This fitting joins a drone's folding rotor branch to its fork. Datum: the fork's butt face on the branch axis; x toward the rotor.
- The branch is a 25.4 mm tube. Its rotor, at x 390, lifts 50 N and leans 3°, which the joint must set.
- It folds 101.5° about an upright M4 bolt at x -21, y 17. The fork's slot for it is 14.3 mm high and starts at x -27 and y 8.6.
- A hand-turned sleeve with a 30.1 mm bore slides over it and, when locked, reaches back to x -13. The sleeve's flange, with a 26 mm hole, pulls on it at x 29, and must not work loose in vibration.
- Unlocked, 0.65 kg hangs about 410 mm from the bolt.
- A 6 mm harness and cooling air pass through the middle.
- Wet with pesticide. 80,000 a year.

A hollow body with a thin tongue at one side, 80,000 times a year, suits a drop forging in 7075-T6. The bore and the fits are then machined.

The body is turned to 29.8 mm for the sleeve. The tube is bonded 26.5 mm deep in a 25.5 mm seat. A reamed hole through the wall takes a 3 mm dowel, which sets the rotor's lean and secures the bond. A groove for an O-ring gives the sleeve its drag. Even there the section has 673 mm³, so 18.8 N m makes 28 MPa.

The tongue is 4.4 x 14 mm, drafted to 4.0 mm at its upper and lower edges, and lies outside the 16 mm bore, leaving harness and air a straight way. With the sleeve off it carries the hanging branch alone: 2.6 N m on 135 mm³, 19 MPa. Its eye is reamed to 4.03 mm, for little play on the bolt.

The model, in CadQuery:

```python
"""Hinge end. The branch is bonded into it; a dowel sets the motor's lean and secures the bond.
The brief's datum, the fork's butt face, lies at x = 50 here."""

from math import radians, tan
import cadquery as cq

GLUE = 0.1
BRANCH_D = 25.4
HINGE_PIN = (29, 17)  # along and across the branch
JOINT = 50
FORGE_DRAFT, FORGE_STOCK = 3, 1
TONGUE_H, TONGUE_T, EYE_R = 7, (9, 13.4), 5
EYE_D = 4.03
HINGE_D, HINGE_BORE, HINGE_END = 29.8, 16, 79
TUBE_START = JOINT + 2.5
DOWEL, DOWEL_AT = (3, 6), TUBE_START + 6
SEAL_AT = 64
SEAL_GROOVE = (28, 2)


def slope(angle):
    return tan(radians(angle))


def mirrored(points):
    """A closed outline from its half on the +y side."""
    return [*points, *((x, -y) for x, y in reversed(points))]


def spun(profile):
    """Revolves corners (x, radius) about the x axis."""
    return cq.Workplane("XY").polyline(profile).close().revolve(360, (0, 0, 0), (1, 0, 0))


TURNED_FROM = JOINT + 4


def hinge_forging():
    """A round body, and a tongue with its eye."""
    s, t = HINGE_PIN
    r, inner = HINGE_D / 2, TONGUE_T[0] - FORGE_STOCK
    lean = 20 * slope(FORGE_DRAFT)
    back = JOINT - 0.5 - lean
    turned = TURNED_FROM + 0.5 + 2 * 0.1 / (FORGE_STOCK + 0.1)  # where the turned surface meets the forged cone

    body = spun([(back - 1, 0), (back - 1, r - 0.1), (TURNED_FROM + 0.5, r - 0.1), (turned, r),
                 (HINGE_END - 0.3, r), (HINGE_END, r - 0.3), (HINGE_END, 0)])
    drafted = (
        cq.Workplane("XZ")
        .polyline([(back, 0), (back + lean, 20), (HINGE_END + 1, 20), (HINGE_END + 1, -20), (back + lean, -20)])
        .close()
        .extrude(20, both=True)
    )

    plan = (
        cq.Sketch()
        .polygon([(JOINT, inner), (JOINT, TONGUE_T[1]), (s + 6, TONGUE_T[1]), (s + 3, t + 1),
                  (s - 3, t - 3), (s + 5, inner), (JOINT, inner)])
        .push([HINGE_PIN])
        .circle(EYE_R)
        .reset()
        .clean()
    )
    half = cq.Workplane("XY").placeSketch(plan).extrude(TONGUE_H + FORGE_STOCK, taper=FORGE_DRAFT)
    return body.intersect(drafted).union(half).union(half.mirror("XY"))


inner, (groove_d, groove_w) = (BRANCH_D + GLUE) / 2, SEAL_GROOVE

# the tongue's flats, and the butt face
flats = (
    cq.Workplane("YZ")
    .polyline(mirrored([(TONGUE_T[0], TONGUE_H), (30, TONGUE_H), (30, 20), (-20, 20)]))
    .close()
    .extrude(JOINT)
)
# the through bore, and the socket for the branch
socket = spun([(JOINT - 3, 0), (JOINT - 3, HINGE_BORE / 2), (TUBE_START, HINGE_BORE / 2), (TUBE_START, inner),
               (HINGE_END - 0.3, inner), (HINGE_END, inner + 0.3), (HINGE_END + 5, inner + 0.3), (HINGE_END + 5, 0)])
groove = (
    cq.Workplane("YZ", origin=(SEAL_AT - groove_w / 2, 0, 0))
    .circle(HINGE_D)
    .circle(groove_d / 2)
    .extrude(groove_w)
)
pin_hole = cq.Workplane("XY").center(*HINGE_PIN).circle(EYE_D / 2).extrude(TONGUE_H + 1, both=True)
dowel_hole = cq.Workplane("ZX", origin=(DOWEL_AT, 0, 0)).circle((DOWEL[0] - 0.02) / 2).extrude(HINGE_D)

result = hinge_forging().cut(flats).cut(socket).cut(groove).cut(pin_hole).cut(dowel_hole)
```
